A lathe tool holder hangs from its post by a nut on an upright stud, and the stud is yours. Take the holder's top face as datum.

Below it is a blind hole in hardened steel, drilled 10.8 mm to 15 mm depth with a 140° point. It is tapped M12 × 1.25, with full thread to 10.5 mm and the tap's lead ending at 13 mm.

Above it run an 8 mm high nut, a washer that flattens to 0.3 mm and a 10 mm lock nut, all to suit M12 × 1.25. The lower nut needs at least 30 mm of travel. Nothing may stand more than 70 mm above the datum.

The lock nut is worked at 15 N m and must not unscrew the stud. If the holder slips, the lower nut pulls up with 5 kN, 10 mm off the axis. Users carry a 6 mm hexagon key. It lives in coolant and chips. We need 3,000 a year.

Travel and nuts need 48.3 mm above the holder. A 70 mm stud stands 54.1 mm proud and gives 35.8 mm of travel.

The slip load bends it with 50 N m: 444 MPa at the 10.47 mm root, plus 58 MPa of tension. I turn it from 42CrMo4 bar already heat-treated to 30 HRC, which yields near 750 MPa, so the thread is never quenched.

A flat end at full thread diameter would jam in the tap's lead. The stud therefore ends in a plain 10 mm nose that passes it, with a 140° cone to sit on the drilled point. Tightened to 30 N m, twice the lock nut's torque, it presses with about 12.5 kN over 50 mm², or 250 MPa.

The top has a broached socket, 6.1 mm across flats and 8 mm deep. Its 6.2 mm pilot goes 2 mm deeper for the chips. Even with the lower nut at the top of its travel, the pilot stops above that nut's underside, so the stud below it is solid. Black oxide and oil slow rust.

The part in CadQuery (millimetres):

```python
"""Height stud, upright, with the origin at the centre of its top end, 54.1 mm above the holder's top face."""

from math import cos, radians, tan
import cadquery as cq

THREAD = 12
DRILL_POINT = 140
POINT_SLOPE = 1 / tan(radians(DRILL_POINT / 2))
SOCKET_FLATS = 6.1  # 6.02 to 6.14 as in ISO 4028, for the 6 mm key of ISO 2936
STUD_LENGTH = 70
STUD_CHAMFER = 0.8
SOCKET_MOUTH = 7.2
CENTRE_ANGLE = 60
NOSE_D, NOSE_LENGTH, NOSE_FLAT = 10, 4.5, 6
STUD_SOCKET, PILOT_D, PILOT_DEPTH = 8, 6.2, 10  # socket's depth and the chip room under it
SEAT_HEIGHT, NOSE_CHAMFER = (NOSE_D - NOSE_FLAT) / 2 * POINT_SLOPE, (THREAD - NOSE_D) / 2
MOUTH_DEPTH = (SOCKET_MOUTH - PILOT_D) / 2 / tan(radians(CENTRE_ANGLE / 2))


def drill_point(d):
    return d / 2 * POINT_SLOPE


stud = (
    cq.Workplane("XZ")
    .polyline([
        (0, 0),
        (THREAD / 2 - STUD_CHAMFER, 0),
        (THREAD / 2, -STUD_CHAMFER),
        (THREAD / 2, -STUD_LENGTH + NOSE_LENGTH + NOSE_CHAMFER),
        (NOSE_D / 2, -STUD_LENGTH + NOSE_LENGTH),
        (NOSE_D / 2, -STUD_LENGTH + SEAT_HEIGHT),
        (NOSE_FLAT / 2, -STUD_LENGTH),
        (0, -STUD_LENGTH),
    ])
    .close()
    .revolve(360, (0, 0), (0, 1))
)

# A blind hole that ends in the drill's point, with its countersunk mouth at the origin.
pilot = (
    cq.Workplane("XZ")
    .polyline([
        (0, 0),
        (SOCKET_MOUTH / 2, 0),
        (PILOT_D / 2, -MOUTH_DEPTH),
        (PILOT_D / 2, -PILOT_DEPTH),
        (0, -PILOT_DEPTH - drill_point(PILOT_D)),
    ])
    .close()
    .revolve(360, (0, 0), (0, 1))
)

socket = cq.Workplane("XY").polygon(6, SOCKET_FLATS / cos(radians(30))).extrude(-STUD_SOCKET)

result = stud.cut(pilot).cut(socket)
```
